- Closes a hand hole in the side of a robot's hollow upper arm. Behind it are a harness clamp and an earth screw, reached only in service.
- Datum: centre of the hole, which is 56 mm wide and 68 mm long with rounded corners.
- Around it the aluminium casting has a flat recess, 90 × 102 mm with 15 mm corner radii, about 2 mm deep.
- M4 threads in the recess at ±35 mm across and ±41 mm along.
- It carries no arm load, but moves with the arm at up to 190°/s.
- Weld spatter and dust outside; painted surroundings.
- Quantity: 1,500 a year.

The recess nearly decides the outline: 88 × 100 mm with 14 mm corners leaves 1 mm all round for paint and casting tolerance. A 2 mm sheet fills the recess's depth, so the hatch lies about flush and has no raised rim to catch a cable. It covers the hole by 16 mm on every side.

Nothing loads it, so low mass on a moving arm matters more than strength. In 5052-H32 aluminium it weighs 8.8 × 10 × 0.2 cm × 2.7 g/cm³ = 48 g, a third of a steel one, and it forms no corrosion pair with the aluminium casting.

It is laser-cut flat, with four 4.5 mm holes for the M4 screws, and powder coated.

CAD program (CadQuery, mm):

```python
"""Arm hatch. The origin lies on the arm's shoulder axis: the centre of the hole is at x = -40, y = 320. The outer face is at z = 0."""

import cadquery as cq

HATCH = (-84, 4, 270, 370, 14)
HATCH_SCREWS = [(u, v) for u in (-75, -5) for v in (279, 361)]
LID_SHEET = 2


def lid(outline, screws, thickness=LID_SHEET, d=4.5):
    u0, u1, v0, v1, r = outline
    return (
        cq.Workplane("XY")
        .center((u0 + u1) / 2, (v0 + v1) / 2)
        .rect(u1 - u0, v1 - v0)
        .extrude(thickness)
        .edges("|Z")
        .fillet(r)
        .cut(cq.Workplane("XY").pushPoints(screws).circle(d / 2).extrude(thickness))
    )


result = lid(HATCH, HATCH_SCREWS)
```
